A drone of 29.5 kg stands on four of these legs. With the middle of the leg's upper end as datum, x outward and z up, a level peg of 19.75 mm diameter reaches 40.8 mm into it, and a 5 mm sprung button locks it from below at x = 28.8. At the foot, a skid's centre lies at x = 274, z = -286.4. A fitting there has a 19.75 mm plug that starts 8 mm above the skid's centre and ends 24 mm above it, leaning 4 degrees from upright; two M2.5 screws hold it from the sides, 13 mm above that centre. In a hard landing the foot is pushed up with 530 N. The space under the aircraft must stay free for a payload, and the leg has to slide off by hand. 400 a year.

The leg goes outward first and then down, to leave the payload its room, so one bent tube does the job. The worst place is the peg's end, 233 mm inside the foot: 530 N × 233 mm = 124 N m.

A tube of 24 × 2 mm has a section modulus of 703 mm³ and sees 176 MPa. 6061-T6 yields at 276. With a 1 mm wall it would see about 310. The 20 mm bore slides on the peg with 0.25 mm of play.

Two bends, 33 and 53 degrees, share a radius of 150 mm. The outer fibre stretches by 12 / 150 = 8%, close to what the hard temper can bear, so the tube is bent soft and then aged. Straights of 42 mm at the top and about 90 mm at the foot keep peg and plug clear of the bends.

A 5.4 mm hole in the underside takes the button, and a 2.9 mm cross hole takes the foot's screws. The tube is anodised.

The part in build123d (millimetres):

```python
"""Strut. The origin is the middle of its upper end."""

import math
from build123d import *

def sin(degrees):
    return math.sin(math.radians(degrees))


def cos(degrees):
    return math.cos(math.radians(degrees))


def tan(degrees):
    return math.tan(math.radians(degrees))


FLOOR_Z = 313
M25_HOLE = 2.9
FLOOR_T = 1
UNDER_Z = FLOOR_Z - FLOOR_T
BEAM_L = 150
BEAM_FLAT = 12.5
PEG_ROOT_R = 1.2
BEAM_Z = UNDER_Z - BEAM_FLAT
CATCH_X = 105
STRUT_HOLE = 5.4
STRUT_START = BEAM_L / 2 + PEG_ROOT_R
STRUT_D, STRUT_BEND_R, STRUT_TOP, STRUT_MIDDLE, STRUT_BENDS = 24, 150, 42, 90, (33, 53)
STRUT_WALL = 2
TEE_BELOW = 9
TEE_ABOVE = 8
TEE_SCREW_AT = 13
SOLE_D = 16.8
FOOT_T = 5
FOOT_SUNK = 1.5
STRUT_SLOPE = sum(STRUT_BENDS)
KNEE_X = STRUT_START + STRUT_TOP + STRUT_MIDDLE * cos(STRUT_BENDS[0]) + STRUT_BEND_R * sin(STRUT_SLOPE)
KNEE_Z = BEAM_Z - STRUT_MIDDLE * sin(STRUT_BENDS[0]) - STRUT_BEND_R * (1 - cos(STRUT_SLOPE))
SKID_Z = (TEE_BELOW - FOOT_SUNK + FOOT_T) * sin(STRUT_SLOPE) + SOLE_D / 2 * cos(STRUT_SLOPE)
SKID_X = KNEE_X + (KNEE_Z - SKID_Z) / tan(STRUT_SLOPE)
STRUT_FOOT = (KNEE_Z - SKID_Z) / sin(STRUT_SLOPE) - TEE_ABOVE
DOWN = (Align.CENTER, Align.CENTER, Align.MAX)
ALONG_Y = (90, 0, 0)
TEE = Pos(SKID_X, 0, SKID_Z) * Rot(0, STRUT_SLOPE - 90, 0)
STRUT_TEE = Pos(-STRUT_START, 0, -BEAM_Z) * TEE

with BuildPart() as strut:
    with BuildLine(Plane.XZ):
        leg = Line((0, 0), (STRUT_TOP, 0))
        for bend, straight in zip(STRUT_BENDS, (STRUT_MIDDLE, STRUT_FOOT)):
            arc = JernArc(leg @ 1, leg % 1, STRUT_BEND_R, -bend)
            leg = Line(arc @ 1, arc @ 1 + (arc % 1) * straight)
    with BuildSketch(Plane.YZ):
        Circle(STRUT_D / 2)
        Circle(STRUT_D / 2 - STRUT_WALL, mode=Mode.SUBTRACT)
    sweep()
    with Locations((CATCH_X - STRUT_START, 0, 0)):
        Cylinder(STRUT_HOLE / 2, STRUT_D, align=DOWN, mode=Mode.SUBTRACT)
    with Locations(STRUT_TEE * Pos(0, 0, TEE_SCREW_AT)):
        Cylinder(M25_HOLE / 2, 2 * STRUT_D, rotation=ALONG_Y, mode=Mode.SUBTRACT)

result = strut.part
```
